A fixed wheel axle lies in an open slot at the foot of an aluminium leg. This part closes the slot from below, and must press the axle home so firmly that motor torque can't work it loose.

Measured from the axle's centre line, in the leg's middle:
- The leg is 25.4 wide and 42 long. Its underside lies 6.2 below the centre line.
- The axle's lower flat lies 6.5 below, so it stands 0.3 proud; the flat is 9.3 wide.
- M6 threads, 12 deep, open downward at 6.5 across and 14 fore and aft.
- A brake lies against the leg's outboard face; nothing may pass that plane.
- The floor is 86 below.

The axle must resist 18 N m in both directions. Two per robot, so 2,000 a year. Indoors, with some floor dirt.

The clamp force comes first. Four M6 screws at 2.5 N m give about 2.5 / (0.2 x 0.006) = 2.1 kN each, 8.3 kN together. Under torque alone, no edge of the 9.3 mm flats lifts until 8.3 kN x 9.3 mm / 3 = 26 N m, above the 18 required.

That force bends the cap between its screws. Half of it, 4.17 kN, acts on a lever of 14 - 2.3 = 11.7 mm, which makes 49 N m. In 9.53 mm plate, 24 mm wide, the modulus is 363 mm³ and the stress 134 MPa, well below the 235 MPa at which S235 yields. A 6.35 mm plate would reach 302 MPa and yield, so the thicker stock it is.

The cap is as long as the leg, 42 mm, but only 24 mm wide, 0.7 mm short of each face of the leg. The leg's full 25.4 mm would leave no gap at the brake's plane: the 6.6 mm holes would let the cap slip 0.3 mm past it and hold the brake off the leg. At 24 mm the same slip still leaves 0.4 mm. The part is a flat laser-cut blank in S235 with four 6.6 mm holes, zinc plated. It has no step, since the axle already stands proud.

CAD program (build123d, mm):

```python
"""Axle cap. Its screws, at 2.5 N m, press it onto the axle with 8 kN.

Its underside is z = 0, 16.03 below the axle's centre line; x runs across the leg, y fore and aft.
"""

from build123d import *

CUT = Mode.SUBTRACT
SIDES = (-1, 1)  # left, right
HEAVY = 9.53
CLEAR = {3: 3.4, 3.5: 3.9, 4: 4.5, 6: 6.6}  # clearance holes, ISO 273 medium


def grid(centre, across, along):
    """The four corners of a hole pattern."""
    return [(centre[0] + i * across / 2, centre[1] + k * along / 2) for k in SIDES for i in SIDES]


CAP_W = 24  # 0.7 short of each face of the leg, so that no slip in the holes takes it past the brake's plane
LEG_W = 42
CAP_BOLTS = grid((0, 0), 13, 28)


def holes(d, points, z0, z1, mode=CUT):
    with Locations(*[(x, y, (z0 + z1) / 2) for x, y in points]):
        Cylinder(d / 2, abs(z1 - z0), mode=mode)


def level(z):
    return Plane.XY.offset(z)


def pad(plane, width, height, radius, *centres):
    """Rounded rectangles; a radius of half the smaller side gives slots."""
    with BuildSketch(plane) as sketch:
        with Locations(*(centres or [(0, 0)])):
            if 2 * radius >= min(width, height):
                SlotOverall(max(width, height), min(width, height), rotation=90 * (height > width))
            else:
                RectangleRounded(width, height, radius)
    return sketch.sketch


def push(sketch, way, draft=0, mode=Mode.ADD):
    """Extrudes a sketch along a vector, narrowing by the draft."""
    way = Vector(way)
    faces = [face if face.normal_at().dot(way) > 0 else -face for face in sketch.faces()]
    extrude(faces, way.length, dir=way.normalized(), taper=draft, mode=mode)


with BuildPart() as cap:
    push(pad(level(0), CAP_W, LEG_W, 4), (0, 0, HEAVY))
    holes(CLEAR[6], CAP_BOLTS, 0, HEAVY)

result = cap.part
```
